Under a spraying drone, pesticide is drawn from the tank's coupling into the pump housing through this line. The two ports stand almost square to each other.

Datum: the point where their axes cross.
- Coupling port: faces down, its mouth 27.6 mm above the datum.
- Pump port: faces aft, its mouth 17.9 mm ahead of the datum. Its axis rises 1° toward the front.
- Both are push-in ports for 8 mm tube, 16 mm deep, and seal on the tube's outside.
- Flow 1 to 1.8 L/min, under slight suction; the line must not close up or draw air.
- The pump housing comes off for service, and the line with it.
- Exposed to crop, mud and spray.
- 1,000 a year.

A hose of 8 mm would have to turn through a right angle within 28 mm, where it would kink, and suction would make that worse. So the line is a rigid tube, bent once: stainless steel 316, 8 mm outside with a 1 mm wall. It resists the pesticide and gives the seals a hard, round surface.

The 6 mm bore carries 1.8 L/min at 30 cm³/s / 0.28 cm² = 1.1 m/s, which is slow enough for a suction line.

The bend has a radius of 16 mm and turns 91°, because of the pump port's tilt. It uses up 16.3 mm of each leg. At the pump port that leaves 1.6 mm of straight tube outside the mouth, so a clearly larger radius would push the bend into the seal.

Each end stops 1 mm short of its port's floor, which still leaves 15 mm in each port. A tube that reached both floors would leave no room for error: bent 0.5 mm too long, it would hold the housing off its seat or strain the ports. Sharp ends could cut the seals on their way in, so that the line draws air; their outer edges therefore have a chamfer of 0.5 mm.

With the ports square to each other, the tube can't slide out of either while the housing is on.

The part in CadQuery (millimetres):

```python
"""Suction elbow. A hose would kink between the coupling and the pump port. The ports stand square to each other, so the tube can leave neither.

x is forward, z up. The datum, where the ports' axes cross, lies at (85, 0, 184.4).
"""

import math
import cadquery as cq

ARM_Z = 256
DRAFT = 1
PLATE, FRAME_GAP = 2, 40
FLOOR_Z = ARM_Z - FRAME_GAP / 2
BELLY_Z = FLOOR_Z - PLATE
COUPLING_X = 85
HOUSING_PLAN = [(251, 52), (224, 81), (156, 81), (136, 60), (119, 60)]
SUCTION_AT = (0, 185)
PORT_DEPTH = 16


def tan(degrees):
    return math.tan(math.radians(degrees))


INLET_X = HOUSING_PLAN[-1][0] + (BELLY_Z - SUCTION_AT[1]) * tan(DRAFT)
INLET_PLACE = cq.Location((INLET_X, *SUCTION_AT), (0, 1, 0), -90 - DRAFT)
UNION_ENDS = (-19, 17)
COUPLING_END = 212
ELBOW_D, ELBOW_WALL, ELBOW_R = 8, 1, 16
ELBOW_GAP, ELBOW_CHAMFER = 1, 0.5  # room at the floor of each port for errors of the bend; a lead-in that spares the seals
ELBOW_CORNERS = [(INLET_PLACE * cq.Location((0, 0, UNION_ENDS[1] - PORT_DEPTH + ELBOW_GAP))).toTuple()[0],
                 (COUPLING_X, SUCTION_AT[0], SUCTION_AT[1] - (INLET_X - COUPLING_X) * tan(DRAFT)),
                 (COUPLING_X, SUCTION_AT[0], COUPLING_END + PORT_DEPTH - ELBOW_GAP)]

start, corner, end = [cq.Vector(*point) for point in ELBOW_CORNERS]
setback = ELBOW_R / tan((90 - DRAFT) / 2)  # from the corner to each end of the bend
bend_start = corner + (start - corner).normalized() * setback
bend_end = corner + (end - corner).normalized() * setback

path = (
    cq.Workplane("XZ")
    .moveTo(start.x, start.z)
    .lineTo(bend_start.x, bend_start.z)
    .tangentArcPoint((bend_end.x, bend_end.z), relative=False)
    .lineTo(end.x, end.z)
    .wire()
)

elbow = (
    cq.Workplane(cq.Plane(origin=start, xDir=(0, 1, 0), normal=corner - start))
    .circle(ELBOW_D / 2)
    .circle(ELBOW_D / 2 - ELBOW_WALL)
    .sweep(path)
    .faces("%PLANE")
    .edges(cq.selectors.RadiusNthSelector(-1))
    .chamfer(ELBOW_CHAMFER)
)

result = elbow
```
